Design the body of a suction check valve that screws into the side of an oil pump and comes out as one unit for washing. Oil enters from the tank through a gauze; up to 72 bar then shuts the valve from the pump side.

Datum is the port's flat face, 20 mm across and sunk up to 2 mm into a round body of 35 mm. That face also has to take a socket. Inward: M10 × 1, threaded to 9 mm, floor at 10.5 mm, with a 10.4 mm sealing land over the first 2.5 mm for an 8 × 1.5 mm O-ring. Outward, the tank's wall is 23 mm away, and its floor 14 mm below the port's axis.

It holds a 4 mm ball with 1 mm of lift, a light spring 2.6 mm across, a press-in stop of 5.03 × 5 mm that meets the ball on a 2.8 mm rim, and a gauze disc of 11 × 0.5 mm. 1,500 a year.

A sharp seat, a thread and a hexagon in one piece point to turning from 16 mm hexagon bar. Free-cutting steel, zinc plated, takes the 612 N that 72 bar puts on the 10.4 mm land. A 16 mm socket is about 22 mm across, so the 20 mm face does not take it. It stops at the body's edge, 2 mm out from the face, and still has 5.5 mm of the 7.5 mm hexagon to grip. That turns the housing, but for the socket to go down to the face, the face must be cut 24 mm across. The model shows only the housing and still lacks that cut.

The M10 × 1 stud is 8 mm long and clears the port's floor by 2.5 mm. Its relief, 8 mm in diameter and 2.2 mm wide, holds the O-ring.

Ball, spring and stop go in from the stud's end, into a bore reamed to 5 mm. The stop is pressed flush with that end. Counting back over stop, 1 mm lift and ball puts the 3 mm seat 8.75 mm deep, so the lift needs no adjustment.

The outer end has an 11 mm recess for the gauze, with a 10 mm chamber behind it. The gauze thus has about eleven times the area of the seat hole, which helps thick oil and leaves room for dirt. The rim is 0.75 mm thick at its edge, thin enough to peen. A recess only 0.5 mm deep, the same as the disc, would leave no metal above the disc to hold it. The recess is therefore 1 mm deep, which leaves 0.5 mm of rim to peen over.

The part in CadQuery (millimetres):

```python
"""Suction housing. Holds gauze, ball, spring and stop, and unscrews with them as a unit."""

from math import cos, radians, sqrt, tan
import cadquery as cq

M10 = (10, 1)
EDGE = 0.5
RELIEF = 1.5
SPIGOT_L = 8
GLAND_W = 2.2
SUCTION_AF, SUCTION_HEX, SUCTION_H, MESH_D = 16, 7.5, 10.5, 11
SUCTION_RIM = [(14.5, SUCTION_HEX), (14.5, 8.5), (13.5, 9), (13.5, SUCTION_H - EDGE), (12.5, SUCTION_H)]
MESH_T, MESH_ROOM = 0.5, (10, 4.5)
PEEN_H = 0.5  # rim above the gauze disc, drawn before it is peened over
SUCTION_STUD = 8
BALL_D, SEAT_D, BALL_ROOM, LIFT = 4, 3, 5, 1
STOP_L = 5
STOP_POCKET = (2.8, 4)
REAM_STOCK, REAM_SHORT = 0.2, 0.6  # a blind bore is reamed short of its drilled floor


def ball_rise(ball, hole):
    """Height of a ball's centre over the edge of the hole that it rests in."""
    return sqrt(ball**2 - hole**2) / 2


STOP_BACK = LIFT + ball_rise(BALL_D, STOP_POCKET[0]) + STOP_L
SUCTION_BALL_Z = STOP_BACK - SUCTION_STUD
SUCTION_SEAT_Z = SUCTION_BALL_Z + ball_rise(BALL_D, SEAT_D)


def turned(*corners):
    """Solid turned about Z from (diameter, z) corners."""
    section = cq.Workplane("XZ").polyline([(d / 2, z) for d, z in corners]).close()
    return section.revolve(360, (0, 0, 0), (0, 1, 0))


def corner_break(flats):
    """A hexagon's corners turned off at 30 degrees: face diameter, corner diameter, height."""
    return 0.98 * flats, 1.16 * flats, 0.09 * flats * tan(radians(30))


def hex_head(flats, z0, z1):
    face, across, rise = corner_break(flats)
    hexagon = cq.Workplane("XY", origin=(0, 0, z0)).polygon(6, flats / cos(radians(30))).extrude(z1 - z0)
    return turned(
        (0, z0), (face, z0), (across, z0 + rise), (across, z1 - rise), (face, z1), (0, z1)
    ).intersect(hexagon)


def root(thread):
    return thread[0] - 1.4 * thread[1]


def stud(thread, shoulder, tip, relief=RELIEF, neck=None):
    """Corners of an outside thread from its shoulder to its chamfered tip, with a relief groove."""
    d, way, lead = thread[0], 1 if tip > shoulder else -1, 0.7 * thread[1]
    neck, start = neck or root(thread), shoulder + way * relief
    groove = [(neck, shoulder), (neck, start)] if relief else []
    return [*groove, (d, start), (d, tip - way * lead), (root(thread), tip)]


def spigot(thread, shoulder, way, length=SPIGOT_L):
    """A thread whose relief holds an O-ring."""
    return stud(thread, shoulder, shoulder + way * length, GLAND_W, thread[0] - 2)


def reamed(d, deep):
    """Cutter for a blind reamed bore with a flat floor, up from z = 0."""
    drilled = cq.Workplane("XY").circle((d - REAM_STOCK) / 2).extrude(deep)
    return drilled.union(cq.Workplane("XY").circle(d / 2).extrude(deep - REAM_SHORT))


housing = (
    hex_head(SUCTION_AF, 0, SUCTION_HEX)
    .union(turned((0, 0), *spigot(M10, 0, -1, SUCTION_STUD), (0, -SUCTION_STUD)))
    .union(turned((0, SUCTION_HEX), *SUCTION_RIM, (0, SUCTION_H)))
    .faces(">Z")
    .workplane(origin=(0, 0, SUCTION_H))
    .cboreHole(MESH_ROOM[0], MESH_D, MESH_T + PEEN_H, MESH_ROOM[1])
    .faces(">Z")
    .workplane(origin=(0, 0, SUCTION_H))
    .hole(SEAT_D)
    .cut(reamed(BALL_ROOM, SUCTION_STUD + SUCTION_SEAT_Z).translate((0, 0, -SUCTION_STUD)))
)

result = housing
```
